A rider trims the pressure in a shock by tapping a button on the pump. The stem behind that button opens the valve and sets how fast the air leaves. Distances run outward from the valve body's inner end.

- Body: a 90° seat from 5.2 to 3 mm, then a reamed 3 mm hole from 1.1 to 7.1 mm. Beyond it air leaves freely by a 1.2 mm vent.
- Button: its boss ends at 9.1 mm, tapped M2, 4.4 mm deep. It is screwed on last, while the stem would otherwise spin.
- Seal: an O-ring, 2 mm bore and 1 mm cord, pulled into the seat by a 5 to 7 N spring and by air at up to 20.7 bar.
- Stroke: 1.5 mm inward, into a chamber 7 mm wide and 6 mm deep.
- A 0.2 s tap at 200 psi may take 15 psi at most from 100 cm³.
- 50,000 a year.

Metering is the hard part. A drilled jet would have to be about 0.4 mm, which is easily broken and blocked. Instead the shank is 2.96 mm in the 3 mm hole, with a vee 0.25 mm deep cut along it. Vee and clearance together pass about what that jet would, an estimated 9 psi a tap, still to be tested.

The O-ring sits in a 1.1 mm groove between shank and head. The shank's shoulder covers about half the cord, so it lifts the ring off the cone when the button is pressed. On closing, the 4.8 mm head pulls the ring home and can land on the cone itself, which spares the rubber.

The shank ends at the button's boss, which seats on its shoulder, and an M2 stud 3.8 mm long goes on into the boss. A screwdriver slot in the head holds the stem while the button is tightened.

Brass bar suits the fine turning. Slot and vee are milled afterwards.

The model, in FreeCAD:

```python
"""Bleed stem.

z = 0 is the head's face toward the button, 0.1 mm outward of the valve body's inner end when shut; +z points inward.
BLEED_END, BUTTON_Z and PIN_Z also count inward, but from the body's outer shoulder, 6.5 mm outward of that end.
"""

import math
import FreeCAD as App
import Part
from FreeCAD import Vector

EDGE = 0.2
SEAT_RING = (2, 1)
SEAT_D, VALVE_HEAD_D, SEAT_GROOVE_W = 5.2, 4.8, 1.1
SEAT_SQUEEZE = 0.15  # how far the cone squeezes the ring's cord when the valve is shut
BLEED_NECK_L = 1.9
BLEED_HEX_L = 4.5
BLEED_STUD = 6.5
PIN_D = 2.96
PIN_VEE = 0.25
BUTTON_H = 3.1
BUTTON_PROUD = 2.6
BUTTON_BOSS_L = 3.3
PIN_THREAD = 2
PIN_STUD = 3.8
PIN_RELIEF_D = 1.5
PIN_RELIEF_W = 1.1
PIN_HEAD_L, PIN_SLOT_W, PIN_SLOT_L = 1.8, 1, 0.8  # slotted for a screwdriver
SEAT_SINK = (SEAT_D - SEAT_RING[0]) / 2 - SEAT_RING[1] - (SEAT_RING[1] / 2 - SEAT_SQUEEZE) * math.sqrt(2)  # of a valve's head into its cone
BLEED_END = -BLEED_NECK_L - BLEED_HEX_L
BUTTON_Z = BLEED_END - BUTTON_PROUD + BUTTON_H
PIN_Z = BLEED_STUD - SEAT_SINK
PIN_L = PIN_Z - BUTTON_Z - BUTTON_BOSS_L


def section(*points):
    """Half section about z, through points (diameter, z)."""
    corners = [Vector(d / 2, 0, z) for d, z in points]
    return Part.Face(Part.makePolygon(corners + corners[:1]))


stem = section(
    (0, -PIN_L - PIN_STUD),
    (PIN_THREAD - 2 * EDGE, -PIN_L - PIN_STUD),
    (PIN_THREAD, -PIN_L - PIN_STUD + EDGE),
    (PIN_THREAD, -PIN_L - PIN_RELIEF_W),
    (PIN_RELIEF_D, -PIN_L - PIN_RELIEF_W),
    (PIN_RELIEF_D, -PIN_L),
    (PIN_D - 2 * EDGE, -PIN_L),
    (PIN_D, -PIN_L + EDGE),
    (PIN_D, -SEAT_GROOVE_W),
    (SEAT_RING[0], -SEAT_GROOVE_W),
    (SEAT_RING[0], 0),
    (VALVE_HEAD_D, 0),
    (VALVE_HEAD_D, PIN_HEAD_L),
    (0, PIN_HEAD_L),
).revolve(Vector(0, 0, 0), Vector(0, 0, 1), 360)  # the shank's shoulder lifts the ring off its seat

slot = Part.makeBox(
    2 * VALVE_HEAD_D, PIN_SLOT_W, 2 * PIN_SLOT_L,
    Vector(-VALVE_HEAD_D, -PIN_SLOT_W / 2, PIN_HEAD_L - PIN_SLOT_L),
)
vee = Part.Face(Part.makePolygon([
    Vector(PIN_VEE, PIN_D / 2, -PIN_L),
    Vector(0, PIN_D / 2 + PIN_VEE, -PIN_L),
    Vector(-PIN_VEE, PIN_D / 2, -PIN_L),
    Vector(0, PIN_D / 2 - PIN_VEE, -PIN_L),
    Vector(PIN_VEE, PIN_D / 2, -PIN_L),
])).extrude(Vector(0, 0, PIN_L - SEAT_GROOVE_W))

result = stem.cut(slot).cut(vee)
Part.show(result)
```
